You are designing the pinion on the swivel motor of an industrial robot; we build 300 robots a year. All distances run from the motor's flange face along its shaft.

The shaft is 22 mm in diameter, with a shoulder at 7 mm and its end at 55. It has a 6 mm key, 32 long, centred at 32. A disc and an M6 screw in the shaft's end will clamp your part against the shoulder.

The mating wheel has 72 teeth, module 2, 20° pressure angle. Its teeth lie between 66 and 86 mm, and its axis is 97 mm from the motor's. Peak torque is 13 N m and top speed 3,000 rpm, reversing all day in grease. The motor is lowered into place with the pinion on it, through a cast hole of 62 mm. Play in the mesh shows at the tool, so keep it small.

The centre distance sets the tooth count: 2 x 97 / 2 - 72 = 25. The tip circle is then 54 mm and passes the 62 mm hole.

Tooth load is modest, at 13 / 0.025 = 520 N, or about 40 MPa at the root. Wear in constant reversing matters more, since it opens the mesh, so the part is 16MnCr5, hobbed and case-hardened, with its bore ground afterwards to run true. Each tooth is thinned by only 0.08 mm.

The shaft ends at 55 mm and the wheel begins at 66, so the pinion is a long sleeve. A 38 mm hub runs from the shoulder to 65, and the teeth from 65 to 87, 1 mm past the wheel at each side. The 22 mm bore goes right through, which lets the keyway be broached in one pass. Under the teeth, 8.7 mm of steel remains between keyway and root.

The part in build123d (millimetres):

```python
"""J1 pinion."""

import math
from typing import NamedTuple
from build123d import *

def polar(radius, angle, about=(0, 0)):
    return (about[0] + radius * math.cos(math.radians(angle)), about[1] + radius * math.sin(math.radians(angle)))


def way(side):
    """The unit vector of a side, such as "-X"."""
    return Vector(*((side[-1] == axis) * (-1 if side[0] == "-" else 1) for axis in "XYZ"))


def plane(axis, level):
    """The sketch plane square to an axis; its coordinates are the two other axes, in the order x, y, z."""
    return {"X": Plane.YZ.offset(level), "Y": Plane.XZ.offset(-level), "Z": Plane.XY.offset(level)}[axis[-1]]


def spot(side, level, at=(0, 0)):
    """A place on that plane, with its z toward the side."""
    return Location(Plane(plane(side, level).from_local_coords(at), x_dir=plane(side, 0).x_dir, z_dir=way(side)))


def disc(diameter, at=(0, 0)):
    with BuildSketch(mode=Mode.PRIVATE) as sketch:
        with Locations(at):
            Circle(diameter / 2)
    return sketch.sketch


def panel(u0, u1, v0, v1, radius=0):
    """A rectangle between four limits with round corners; half its height as the radius makes it an oblong."""
    with BuildSketch(mode=Mode.PRIVATE) as sketch:
        with Locations(((u0 + u1) / 2, (v0 + v1) / 2)):
            if 2 * radius == v1 - v0:
                SlotOverall(u1 - u0, v1 - v0)
            elif radius:
                RectangleRounded(u1 - u0, v1 - v0, radius)
            else:
                Rectangle(u1 - u0, v1 - v0)
    return sketch.sketch


def outline(points, radius=0):
    """A polygon with round corners; a third number gives a corner a radius of its own."""
    flat = [tuple(p[:2]) for p in points]
    left = sum(a[0] * b[1] - a[1] * b[0] for a, b in zip(flat, flat[1:] + flat[:1])) > 0
    with BuildSketch(mode=Mode.PRIVATE) as sketch:
        Polygon(*(flat if left else flat[::-1]), align=None)
        for p in points:
            if r := p[2] if len(p) > 2 else radius:
                fillet(sketch.vertices().sort_by_distance((p[0], p[1], 0))[0], r)
    return sketch.sketch


def pad(axis, sketch, start, end, draft=0, edge=0, mode=Mode.ADD):
    """Extrudes a sketch along an axis from start to end, with draft, and rounds its far edge."""
    along = way(axis) * (1 if end > start else -1)
    face = (plane(axis, start) * sketch).face()
    with BuildPart(mode=Mode.PRIVATE) as feature:
        extrude(face if face.normal_at().dot(along) > 0 else -face, abs(end - start), taper=draft)
        if edge:
            fillet(feature.faces().sort_by(Axis((0, 0, 0), along))[-1].edges(), edge)
    add(feature.part, mode=mode)


def turned(axis, profile, at=(0, 0), mode=Mode.ADD):
    """Revolves a profile of (radius, level) points about an axis through at."""
    place = spot("+" + axis, 0, at)
    revolve(place * (Plane.XZ * outline(profile)), Axis(place.position, way(axis)), mode=mode)


def ring(axis, outer, inner, start, end, at=(0, 0), mode=Mode.ADD):
    turned(axis, [(inner / 2, start), (outer / 2, start), (outer / 2, end), (inner / 2, end)], at, mode)


class Round(NamedTuple):
    """A turned piece. outside, inside: (diameter, from, to) with rising levels, diameter 0 where it is solid; grooves likewise. Edges are chamfered; nose: (level, rise, length) of the cone that leads a seal's lip on."""
    axis: str
    outside: list
    inside: list = ()
    grooves: list = ()
    edge: float = 0.5
    nose: tuple = (None, 0, 0)

    def contour(self, steps, out):
        """(radius, level) along the outside (out = 1) or the bore (out = -1)."""
        points = []
        for k, (d, start, end) in enumerate(steps):
            for level, other, inward in ((start, k - 1, 1), (end, k + 1, -1)):
                rise = out * (d - steps[other][0]) / 2 if 0 <= other < len(steps) else math.inf
                c = (rise if rise < 0.4 else min(self.edge, rise / 2)) if rise > 0 and d else 0  # a slight step is a lead-in cone
                c, along = self.nose[1:] if c and out > 0 and level == self.nose[0] else (c, 1 if rise < 0.4 else c)
                points += [(round(d / 2 - out * c, 4), level), (d / 2, level + inward * along)][::inward] if c else [(round(d / 2, 4), level)]
        return list(dict.fromkeys(points))

    def build(self):
        bore = self.inside or [(0, self.outside[0][1], self.outside[-1][2])]
        turned(self.axis, self.contour(self.outside, 1) + self.contour(bore, -1)[::-1])
        for d, start, end in self.grooves:
            ring(self.axis, d + 12, d, start, end, mode=Mode.SUBTRACT)


def half_tooth(module, teeth, radius, backlash):
    """Half the angle of a 20 degree involute tooth at a radius, in radians."""
    involute = lambda a: math.tan(a) - a
    pressure, pitch = math.radians(20), module * teeth / 2
    return (math.pi * module / 2 - backlash) / (2 * pitch) + involute(pressure) - involute(math.acos(min(pitch * math.cos(pressure) / radius, 1)))


def spur_teeth(module, teeth, backlash):
    """The outline of a spur gear, with a tooth on +X."""
    pitch = module * teeth / 2
    low, tip = max(pitch * math.cos(math.radians(20)), pitch - 0.9 * module), pitch + module
    radii = [low + (tip - low) * k / 4 for k in range(5)]
    flank = lambda turn, sign: [polar(r, turn + sign * math.degrees(half_tooth(module, teeth, r, backlash))) for r in radii]
    edges = []
    for k in range(teeth):
        turn, step = 360 * k / teeth, 360 / teeth
        rising, falling, following = flank(turn, -1), flank(turn, 1), flank(turn + step, -1)
        edges += [Edge.make_spline([Vector(p) for p in rising]), Edge.make_three_point_arc(rising[-1], polar(tip, turn), falling[-1]),
                  Edge.make_spline([Vector(p) for p in falling[::-1]]), Edge.make_three_point_arc(falling[0], polar(pitch - 1.25 * module, turn + step / 2), following[0])]
    return Face(Wire(edges))


BIG_SHAFT = 22
J1_MODULE = 2
J1_PINION = 25
J1_MOTOR_FACE = 316
MOTOR_SHOULDER = 7
KEY_SIZE = (6, 32)
KEYWAY = BIG_SHAFT / 2 + 2.8
WHEEL_SEAT = 230
WHEEL_FACE = 20
BACKLASH = 0.08
PINION_END = J1_MOTOR_FACE - WHEEL_SEAT + 1  # from the motor's face
PINION = Round("Z", [(38, MOTOR_SHOULDER, PINION_END - WHEEL_FACE - 2), (J1_MODULE * (J1_PINION + 2), PINION_END - WHEEL_FACE - 2, PINION_END)], [(BIG_SHAFT, MOTOR_SHOULDER, PINION_END)])


def cut_teeth(teeth, start, end):
    with BuildPart(mode=Mode.PRIVATE) as gaps:
        pad("Z", disc(J1_MODULE * (teeth + 4)), start, end)
        pad("Z", spur_teeth(J1_MODULE, teeth, BACKLASH), start, end, mode=Mode.SUBTRACT)
    add(gaps.part, mode=Mode.SUBTRACT)


with BuildPart() as part:
    PINION.build()
    cut_teeth(J1_PINION, *PINION.outside[1][1:])
    pad("Z", panel(0, KEYWAY, -KEY_SIZE[0] / 2, KEY_SIZE[0] / 2), MOTOR_SHOULDER, PINION_END, mode=Mode.SUBTRACT)

result = part.part
```
